This forearm falls through 113 degrees and becomes a toy car's track. Origin on the elbow axis: x across, y toward the lane's open side, z toward the fist.

- **Elbow:** 14 mm stubs enter both side walls, near x ±28. Landed, the forearm must stop flat under the upper track's floor, at y −1.8.
- **Gate:** a 3.4 mm finger at x 0 must be lifted to y −4.5 by something at z −18 to −12.
- **Lane floor:** two 2.6 mm screws at z 24 and 52, seated at y −5.2 and −5.8.
- **Catch pin:** 2 mm, knurled over its outer 5 mm, pressed in at (y 15, z 28).
- **Fist:** 42.8 wide, on a pressed 2 × 55 mm pin, knurled over 5 mm at one end, at (−12, 95).
- **Hubs:** 25.4 mm discs on both sides at (−2, 134) and (24, 129.8), each with a 2 mm screw. Their cover plates lie on faces at x ±24.6.

It lands with about 0.1 J. We use 120,000 a year, the same piece left and right.

A trough does most of this. It is open toward the lane, so the mould pulls along y and forms the bosses inside. ABS takes the repeated landings. Side cores make the elbow and pin holes and the faces for the hubs.

At the elbow the trough ends in a barrel of 18.4 mm radius. Its rim is cut flat at y −1.8, so a long edge takes the landing and not a point. A 1.2 mm rib inside the barrel, with its tip at y −4.5, is the cam for the gate's finger.

The elbow bores are 14.5 mm and run loosely on the stubs. Pin holes are 1.98 mm for a press fit, and ribs thicken the walls behind them. On a plain pin that is only 0.02 mm tight, less than the moulding varies, so the pins' knurls, which stand 0.1 mm proud, do the holding.

Past the wrist only the two side walls continue, and each ends in an ear. The ears are about 2.5 mm thick, which leaves the fist free between them. Bosses on the ears take the hub screws. Both sides are alike, so one mould serves both arms.

CAD program (build123d, mm):

```python
"""Forearm."""

import math
from build123d import *

def flipped(corners):
    return [(-u, *rest) for u, *rest in reversed(corners)]


def both(corners):
    """A whole outline from its right half."""
    return [*corners, *(c for c in flipped(corners) if c[0])]


def shifted(corners, du, dv):
    return [(u + du, v + dv, *rest) for u, v, *rest in corners]


def rectangle(u0, u1, v0, v1, radius=0):
    return [(u0, v0, radius), (u1, v0, radius), (u1, v1, radius), (u0, v1, radius)]


WALL = 1.8
RIB = 1.2
DRAFT = 1.2
PIN_DRAFT = 0.8
PLAY = 0.25
SCREW_HEAD_H = 2.15
HUB_PILOT_D = 1.6
PILOT_D = 2.1
BOSS_D = 5.6
WELL_FLOOR = 1.6
PIN_PRESS_D = 1.98
GATE_FINGER = rectangle(10, 32, -4.5, -2.1)
GATE_WAY = 2.2
GATE_CAM = rectangle(-RIB / 2, RIB / 2, -18, -12)  # a rib in the forearm's barrel: it lifts the finger clear even when the figure leans, and lands with its elbows bent
STUB_D = 14
FOREARM_W, FOREARM_FRONT, FOREARM_BACK, WRIST_Z = 28, -20.5, 27, 97
FOREARM_PLAN = both([(18.5, FOREARM_FRONT), (35, -7.6), (35, 60)])
FOREARM_FLANKS = both([(FOREARM_W - 0.9, FOREARM_BACK - 60), (FOREARM_W + 0.3, FOREARM_BACK + 20)])
FOREARM_SIDE = [(-25, 5.3), (-17, 5), (0, -3), (FOREARM_BACK, 12), (FOREARM_BACK, 120), (-5, 120), (-5, WRIST_Z), (-25, WRIST_Z - 0.4)]
FOREARM_ROOM = [(-25, 7.2), (0, 6.4), (0, -20), (30, -20), (30, 114.7), (-3.2, 114), (-3.2, WRIST_Z - WALL), (-25, WRIST_Z - WALL - 0.5)]
FIST_WAY = both([(17.75, FOREARM_FRONT + WALL), (21.7, -15.6), (22.45, 40)])
CUFF_TOP = [(21, 117), (61, 111), (61, 175), (21, 175)]
BARREL_R, BARREL_GROOVE_X = 18.4, 11.2
CUFF_Y, CUFF_Z, CUFF_X = -5, 116, 21.8
FOREARM_RIBS = [[(15.8, 70.9), (13.4, 63.7), (29.5, 62.7), (29.5, 69.5)], *([(13.8, z + 5.8), (13.8, z - 0.3), (29.5, z - 1.3), (29.5, z + 4.8)] for z in (56.8, 50.1, 43.4)),
                [(14, 42.3), (14.2, 38.5), (18.2, 35.6), (29.5, 33.7), (29.5, 41.3)]]
FOREARM_RIB_H = 1.7
FOREARM_WAIST, FOREARM_WAIST_DEEP = [(18.6, 79), (10.4, 69.4), (10.4, 38), (18.6, 25.5), (21, 38), (31, 38), (31, 66.5), (21, 66.5)], 0.5
CUFF_STUD, CUFF_STUD_D = (3, 100), 8.6
FOREARM_SLOTS, FOREARM_SLOT = (76.9, 89.4), rectangle(-10.7, 10.7, -2, 2, 1.9)
FOREARM_MARK = both([(3.8, 16.2), (0, 22.2)])
CHEEK = [(22, 13), (30.4, 13), (34.2, 18), (34.2, 40), (30.8, 43.8), (22, 43.8)]
CHEEK_SIDE = [(-14, 21.2), (3, 19.9), (11, 16.6), (21, 9.8), (40, 9), (40, 60), (-14, 60)]
CHEEK_PLAN = both([(26, -11.5), (35, -6.5), (35, 60)])
CATCH = (15, 28)
CATCH_X = 25.2
CATCH_RIB_W = 4.8
WRIST = (-12, 95)
HUBS = [(-2, 134), (24, 129.8)]
HUB_R = 12.7
HUB_X = 25.8
HUB_BOSSES = (27.3, 26.9)
HUB_EAR_T = 2.8
HUB_RIM = 1.2
CUFF_CELL_Z = 105
INSERT_FLOOR = [(-0.4, 1.2), (-1.6, 62)]
INSERT_SCREWS = (24, 52)


def point(axis, u, v, at):
    return Vector(*{"X": (at, u, v), "Y": (u, at, v), "Z": (u, v, at)}[axis])


def swung(corner, angle, about=(0, 0)):
    u, v, *rest = corner
    c, s = math.cos(math.radians(angle)), math.sin(math.radians(angle))
    return (about[0] + u * c - v * s, about[1] + u * s + v * c, *rest)


def neighbours(corners):
    """Each corner with its radius and the directions of the edges that come and go."""
    spots = [Vector(c[0], c[1]) for c in corners]
    for i, corner in enumerate(corners):
        come, go = spots[i] - spots[i - 1], spots[(i + 1) % len(spots)] - spots[i]
        yield spots[i], corner[2] if len(corner) > 2 else 0, come.normalized(), go.normalized()


def inset(corners, by):
    """The outline moved inward."""
    hand = math.copysign(1, sum(a[0] * b[1] - a[1] * b[0] for a, b in zip(corners, [*corners[1:], corners[0]])))
    moved = []
    for spot, radius, come, go in neighbours(corners):
        spot += Vector(-come.Y - go.Y, come.X + go.X) * (hand * by / (1 + come.dot(go)))
        convex = math.copysign(1, come.cross(go).Z * hand)
        moved.append((spot.X, spot.Y, radius and max(radius - convex * by, 0.3)))
    return moved


def edges_of(axis, corners, at):
    runs = []
    for spot, radius, come, go in neighbours(corners):
        half = math.acos(max(-1, min(1, come.dot(go)))) / 2
        reach = radius * math.tan(half)
        run = [spot - come * reach, spot + (go - come).normalized() * (radius / math.cos(half) - radius), spot + go * reach] if radius else [spot]
        runs.append([point(axis, p.X, p.Y, at) for p in run])
    edges = []
    for run, following in zip(runs, [*runs[1:], runs[0]]):
        if len(run) == 3:
            edges.append(Edge.make_three_point_arc(*run))
        edges.append(Edge.make_line(run[-1], following[0]))
    return edges


def sketch(axis, corners, at):
    """An outline as a face across an axis."""
    return Face(Wire(edges_of(axis, corners, at)))


def faceted(axis, rows):
    """A ruled loft through outlines: rows of (place along the axis, outline)."""
    return Solid.make_loft([sketch(axis, corners, at).outer_wire() for at, corners in rows], ruled=True)


def prism(axis, corners, start, end, draft=DRAFT):
    """An outline extruded from start to end, narrowing by the draft."""
    if not draft:
        return Solid.extrude(sketch(axis, corners, start), point(axis, 0, 0, end - start))
    return faceted(axis, [(start, corners), (end, inset(corners, abs(end - start) * math.tan(math.radians(draft))))])


def turned(axis, centre, profile):
    """A revolve about a line along the axis: corners of (radius, place along the axis). The seam lies aslant, off every parting."""
    spots = [point(axis, *swung((r, 0), 37, centre), at) for r, at in profile]
    return Solid.revolve(Face(Wire.make_polygon(spots)), 360, Axis(point(axis, *centre, 0), point(axis, 0, 0, 1)))


def taper(length, draft=PIN_DRAFT):
    return abs(length) * math.tan(math.radians(draft))


def post(axis, centre, d, start, end, draft=PIN_DRAFT):
    """A round post or core pin, d across at its start."""
    return turned(axis, centre, [(0, start), (d / 2, start), (d / 2 - taper(end - start, draft), end), (0, end)])


def boss(axis, centre, top, root, bore=PILOT_D, d=BOSS_D):
    """A screw boss, cored to its root, with a lead-in."""
    lead, grow = math.copysign(0.4, root - top), taper(root - top)
    return turned(axis, centre, [(bore / 2 + 0.3, top), (d / 2, top), (d / 2 + grow, root), (bore / 2 - grow, root), (bore / 2, top + lead)])


def rib(axis, corners, tip, root):
    """A rib with that outline at its tip, growing toward its root."""
    return prism(axis, corners, tip, root, -PIN_DRAFT)


def carved(wall, pull, outline, parting, far, *views):
    """A half body cut out from two or three sides: its drafted outline along the pull, and (axis, outline) for each other view. With wall: its room."""
    past = math.copysign(wall > 0, far - parting)
    body = prism(pull, inset(outline, wall), parting - past, far)
    for axis, corners in views:
        body = common(body, prism(axis, inset(corners, wall), -400, 400, 0))
    return body


def one(shape):
    return Compound(shape) if isinstance(shape, list) else shape


def union(shapes):
    return one(shapes[0].fuse(*shapes[1:])) if shapes[1:] else shapes[0]


def less(shape, tools):
    return one(shape.cut(*tools))


def common(shape, other):
    return Compound(one(shape.intersect(other)).solids())


def draped(body, corners):
    """Points along each edge of an outline, laid on the front of a body that is the same left and right."""
    def laid(p):
        hits = body.find_intersection_points(Axis((abs(p.X) + 0.01, -200, p.Z), (0, 1, 0)))
        return Vector(p.X, min(hit.Y for hit, _ in hits), p.Z)
    return [[laid(edge @ (k / 3)) for k in range(4)] for edge in edges_of("Y", corners, 0)]


def bevelled(body, skin, corners, bevel):
    """A tool along Y whose wall slopes from an outline on the body to a smaller one on a second skin."""
    foot, top = draped(body, corners), draped(skin, inset(corners, bevel))
    rings = [[[p + (q - p) * t for p, q in zip(a, b)] for a, b in zip(foot, top)] for t in (-0.3, 1.3)]
    depths = [p.Y for ring in rings for edge in ring for p in edge]
    ends = [max(depths) + 2, min(depths) - 3][::1 if skin.volume > body.volume else -1]
    caps = [[[Vector(p.X, y, p.Z) for p in edge] for edge in ring] for ring, y in zip(rings, ends)]
    return Solid.make_loft([Wire([Edge.make_spline(edge, parameters=[0, 1, 2, 3]) for edge in ring]) for ring in (caps[0], *rings, caps[1])], ruled=True)


def raised(body, skin, outlines, bevel):
    """Bevelled pads that stand up to a second skin over the body."""
    return [s for corners in outlines for s in common(bevelled(body, skin, corners, bevel), skin).solids()]


def sunk(body, floor, outlines, bevel):
    """Tools for bevelled recesses that go down to a second skin under the surface."""
    return [less(bevelled(body, floor, corners, bevel), [floor]).solids().sort_by(SortBy.VOLUME)[-1] for corners in outlines]


def with_mirror(shapes):
    return [*shapes, *(s.mirror(Plane.YZ) for s in shapes)]


def forearm_bodies(wall):
    """The trough with its cuff, the barrel and the two cheeks; with wall, their rooms, open toward the lane."""
    flanks = prism("Z", inset(FOREARM_FLANKS, wall), -30, 130, 0)
    trough = common(prism("X", FOREARM_ROOM if wall else FOREARM_SIDE, -40, 40, 0), prism("Z", inset(FOREARM_PLAN, wall), -30, 130, 0))
    drum = [post("X", (0, 0), 2 * (BARREL_R - wall), -40, 40, 0)]
    if wall:  # the barrel ends in a rim, which lies flat under the track when the arm is straight, and has a notch for the gate's finger
        drum += [prism("X", rectangle(-WALL, 30, -30, 6), -40, 40, 0), prism("Y", rectangle(-GATE_WAY, GATE_WAY, -30, 0), GATE_FINGER[0][1], 0, -DRAFT)]
    cheek = carved(wall, "Y", CHEEK, FOREARM_BACK, -13, ("Z", CHEEK_PLAN), ("X", CHEEK_SIDE))
    return [common(union([trough, *drum]), flanks), *with_mirror([cheek])]


def forearm_bores(end):
    """For the elbow cap's stub, the catch pin and the wrist pin."""
    return [post("X", (0, 0), STUB_D + 2 * PLAY, FOREARM_W - WALL - 1.2, end, 0), post("X", CATCH, PIN_PRESS_D, CATCH_X - 1, end, 0), post("X", WRIST, PIN_PRESS_D, CUFF_X - 0.5, end, 0)]


def hub_line():
    """The middle between the two hubs, half their distance, and the slope from the front one to the rear one."""
    (y0, z0), (y1, z1) = HUBS
    return ((y0 + y1) / 2, (z0 + z1) / 2), math.hypot(y1 - y0, z1 - z0) / 2, math.degrees(math.atan2(z1 - z0, y1 - y0))


def hub_outline(radius):
    """Round both hubs, about the middle between them."""
    half = hub_line()[1]
    return rectangle(-half - radius, half + radius, -radius, radius, radius - 0.2)


def insert_floor_at(z):
    (y0, z0), (y1, z1) = INSERT_FLOOR
    return y0 + (y1 - y0) * (z - z0) / (z1 - z0)


def insert_seat(z):
    return insert_floor_at(z) - SCREW_HEAD_H - 0.6 - WELL_FLOOR


(cy, cz), (wy, wz), face = CATCH, WRIST, FOREARM_FRONT
plan, crest, waist = [prism("Z", inset(FOREARM_PLAN, -by), 0, WRIST_Z, 0) for by in (0, FOREARM_RIB_H, -FOREARM_WAIST_DEEP)]
r = CUFF_STUD_D / 2
stud = turned("X", CUFF_STUD, [(0, FOREARM_W - 1), (r, FOREARM_W - 1), (r - 0.6, FOREARM_W + 0.8), (r - 1.6, FOREARM_W + 0.8), (r - 2.1, FOREARM_W), (0, FOREARM_W)])
ribs = [common(pad, prism("Z", FOREARM_FLANKS, 0, WRIST_Z, 0)) for pad in raised(waist, crest, FOREARM_RIBS, 0.9)]
marks = [prism("Y", corners, face - 0.1, face + 0.7, 40) for corners in (FOREARM_MARK, *(shifted(FOREARM_SLOT, 0, z) for z in FOREARM_SLOTS))]
grooves = [turned("X", (0, 0), [(BARREL_R + 0.1, x - 1.5), (BARREL_R - 0.6, x - 0.7), (BARREL_R - 0.6, x + 0.7), (BARREL_R + 0.1, x + 1.5)]) for x in (-BARREL_GROOVE_X, BARREL_GROOVE_X)]
fittings = [boss("Y", (0, z), insert_seat(z), face) for z in INSERT_SCREWS]
fittings.append(rib("Y", GATE_CAM, GATE_FINGER[0][1], -BARREL_R))
fittings += with_mirror([rib("Y", rectangle(CATCH_X, 35, cz - CATCH_RIB_W / 2, cz + CATCH_RIB_W / 2), cy + 2.8, -20), rib("Y", rectangle(CUFF_X - 1, 30, wz - 2, wz + 1.9), wy + 2.6, -20)])
x0, x1 = CUFF_X - 0.5, CUFF_X + HUB_EAR_T
fittings += with_mirror([rib("Y", corners, FOREARM_BACK - 0.3, -20) for corners in (rectangle(x0, x0 + 2.3, CUFF_CELL_Z, 120), rectangle(x0, 30, CUFF_CELL_Z, CUFF_CELL_Z + 1.4))])  # a box under each ear
middle, _, slope = hub_line()
ear = [prism("X", [swung(corner, slope, middle) for corner in hub_outline(HUB_R - HUB_RIM - 0.2)], x0, x1, 0), prism("X", rectangle(CUFF_Y + 0.4, FOREARM_BACK - 0.4, CUFF_Z, HUBS[1][1]), x0, x1, 0), *(post("X", at, BOSS_D, x1 - 0.5, x, DRAFT) for at, x in zip(HUBS, HUB_BOSSES))]
with BuildPart() as forearm:
    add(forearm_bodies(0))
    add([less(groove, [prism("X", rectangle(-30, 30, 4.9, 30), -20, 20, 0)]) for groove in grooves], mode=Mode.SUBTRACT)
    add(with_mirror(sunk(plan, waist, [FOREARM_WAIST], 1)), mode=Mode.SUBTRACT)
    add(with_mirror([*ribs, stud]))
    add([*marks, *with_mirror([prism("Y", CUFF_TOP, -30, 30, 0)])], mode=Mode.SUBTRACT)
    add(post("Y", (0, FOREARM_SLOTS[0]), 2.4, face + 0.8, face + 0.1, 40))
    add(less(union(forearm_bodies(WALL)), fittings), mode=Mode.SUBTRACT)
    add(with_mirror(ear))
    add(prism("Z", FIST_WAY, WRIST_Z - 5, 160, 0), mode=Mode.SUBTRACT)
    add(with_mirror([*forearm_bores(40), *(post("X", at, HUB_PILOT_D, HUB_X + 2, x0) for at in HUBS)]), mode=Mode.SUBTRACT)

result = forearm.part
```
